Three small levers on the head of our milling machine select speed range, feed engagement and feed rate. Each needs a fixed plate that carries its shaft and holds the lever in one of three positions: the middle, and 65 degrees to either side.

Datum is the housing's outer face, z = 0, pointing out. The housing has a 32 mm hole there and a flat 58 mm across. The shaft is 11.95 mm, with a shoulder inside at z = -8.1. The lever's underside lies at 6.1. In the lever, 20 mm from the shaft, is a sprung 4 mm pin; its tip stands at z = 1 when dropped and 4.5 when pulled out. The lever must not swing past its end positions even with the pin pulled.

Hands push with 50 N at most. Expect oil and coolant. 900 a year.

One turned piece does three jobs here: bearing, index and stop. I make it of 11SMnPb30 and chrome it against coolant.

A 31.95 mm spigot, 8 deep, centres it in the housing, under a flange 54 across and 6 thick. The reamed 12 mm bore runs through both, so the shaft has 14 mm of bearing, with 0.1 of play at shoulder and lever.

A groove 4.1 wide and 2 deep follows the pin's 20 mm radius through 130 degrees. The pulled pin still dips 1.5 into it and clears its floor by 0.5, so the groove's ends stop the lever. Three 4.05 mm holes drop through the flange at the ends and the middle. The dropped pin has 3 mm of engagement, and 50 N presses it with 50 / (4 x 3) = 4 N/mm2.

Two countersunk M4 screws sit at 125 and 235 degrees, outside the groove's sweep and flush under the lever.

CAD program (build123d, mm):

```python
"""Selector plate. The index pin runs in its groove, and drops into a hole at each end and in the middle."""

import math
from typing import NamedTuple
from build123d import *

X, Y, Z = Vector(1, 0, 0), Vector(0, 1, 0), Vector(0, 0, 1)
SPINDLE_Y = -360
HEAD_Z = 1562
FLOOR = Location()
HEAD = Pos(0, SPINDLE_Y, HEAD_Z)
RUN = 0.05  # play of a running fit, off the shaft
ADD = Mode.ADD
CUT = Mode.SUBTRACT


def polar(r, angle):
    return r * math.cos(math.radians(angle)), r * math.sin(math.radians(angle))


def facing(at, way, across=None):
    """A place whose z points along way, and whose x points across."""
    return Plane(origin=at, z_dir=way, x_dir=across).location


def way_of(place):
    return Plane(place).z_dir


def outline(points, plane=Plane.XY):
    """A closed sketch through corners (u, v) or (u, v, radius)."""
    with BuildSketch(plane) as sketch:
        Polygon(*[p[:2] for p in points], align=None)
        for u, v, radius in (p for p in points if len(p) > 2 and p[2]):
            fillet(sketch.vertices().sort_by_distance((u, v, 0))[0], radius)
    return sketch.sketch


def rods(places, d, start, end, mode=ADD):
    """A cylinder along the z of each place."""
    with Locations(*[p * Pos(0, 0, (start + end) / 2) for p in places]):
        Cylinder(d / 2, abs(end - start), mode=mode)


def turned(points, place=FLOOR, mode=ADD):
    """A profile of (radius, z) revolved about the z of a place."""
    plane = Plane(place * Plane.XZ.location)
    revolve(outline(points, plane), Axis(place.position, way_of(place)), mode=mode)


def stepped(start, *steps, hole=0):
    """A shaft or sleeve along z from start; each step is (diameter, z at which it ends)."""
    points, z = [(hole / 2, start)], start
    for d, end in steps:
        points, z = points + [(d / 2, z), (d / 2, end)], end
    turned(points + [(hole / 2, z)])


def arc_slot(r, width, middle, span, plane=Plane.XY):
    with BuildSketch(plane) as sketch:
        SlotArc(Edge.make_three_point_arc(*[polar(r, middle + k * span / 2) for k in (-1, 0, 1)]), width)
    return sketch.sketch


CLEAR = {3: 3.4, 4: 4.5, 5: 5.5, 6: 6.6, 8: 9, 10: 11, 12: 13.5, 16: 17.5}
FLATS = {3: 5.5, 4: 7, 5: 8, 6: 10, 8: 13, 10: 16, 12: 18, 16: 24}
CAP_HEAD = {**FLATS, 5: 8.5}
CAP = "ISO4762"
SUNK = "ISO10642"
HEX = "ISO4017"
PAN = "large pan head screw DIN 921"


class Screws(NamedTuple):
    """Like screws. Each place is the middle of the face under a head, in the product's frame."""
    kind: str
    d: int
    length: float
    places: list

    def within(self, frame):
        return [frame.inverse() * p for p in self.places]


def clear(screws, frame, sink=0):
    """Clearance holes in the piece that lies at frame; sink is the room over the head's seat."""
    places, d = screws.within(frame), screws.d
    rods(places, CLEAR[d], -screws.length, 1, CUT)
    if screws.kind == SUNK:
        for p in places:
            turned([(0, -1.12 * d), (1.12 * d, 0), (1.12 * d, 1), (0, 1)], p, CUT)
    if sink:
        rods(places, {CAP: CAP_HEAD[d] + 1.5, PAN: 2.5 * d + 1, HEX: 2.5 * d}[screws.kind], 0, sink, CUT)


class WormSet(NamedTuple):
    """A single-start right-hand worm of pitch diameter d, and its helical wheel."""
    module: float
    teeth: int
    d: float
    length: float
    face: float

    @property
    def apart(self):
        return (self.module * self.teeth + self.d) / 2


TAKE_OFF = WormSet(1.25, 17, 39, 12, 10)
FEED_X = -92
FEED_BEVEL_TEETH = 25
CHANGE_MODULE = 1
CHANGE_TEETH = (16, 24, 32)
CLUSTER_Z = 92
CHANGE_ANGLE = 9 * 360 / FEED_BEVEL_TEETH
CHANGE_OFFSET = polar(CHANGE_MODULE * CHANGE_TEETH[1], CHANGE_ANGLE)
OUTPUT_AT = (FEED_X, CHANGE_OFFSET[1] - TAKE_OFF.apart)
FEED_SIDE = -122
FEED_COVER_T = 9
SELECTOR_SWING = 130
SELECTOR_D = 54
SELECTOR_HOLE = 32
INDEX_R = 20
RANGE_ANGLE, RANGE_R, RANGE_Z = 20, 122, 188
ENGAGE_ANGLE = -52
SELECTORS = [HEAD * Rot(0, 0, RANGE_ANGLE) * facing((RANGE_R, 0, RANGE_Z), X, Y), HEAD * Rot(0, 0, ENGAGE_ANGLE) * facing((104, 0, 136), X, -Z),
             HEAD * facing((FEED_SIDE - FEED_COVER_T, OUTPUT_AT[1], CLUSTER_Z), -X, Y)]
SELECTOR_SCREWS = Screws(SUNK, 4, 12, [p * Pos(*polar(21.5, a), 6) for p in SELECTORS for a in (125, 235)])

with BuildPart() as plate:
    stepped(-8, (SELECTOR_HOLE - RUN, 0), (SELECTOR_D, 6), hole=12)
    extrude(arc_slot(INDEX_R, 4.1, 0, SELECTOR_SWING, Plane.XY.offset(4)), 2, dir=Z, mode=CUT)
    rods([Pos(*polar(INDEX_R, s * SELECTOR_SWING / 2)) for s in (-1, 0, 1)], 4.05, 0, 5, CUT)
    clear(SELECTOR_SCREWS, SELECTORS[0])

result = plate.part
```
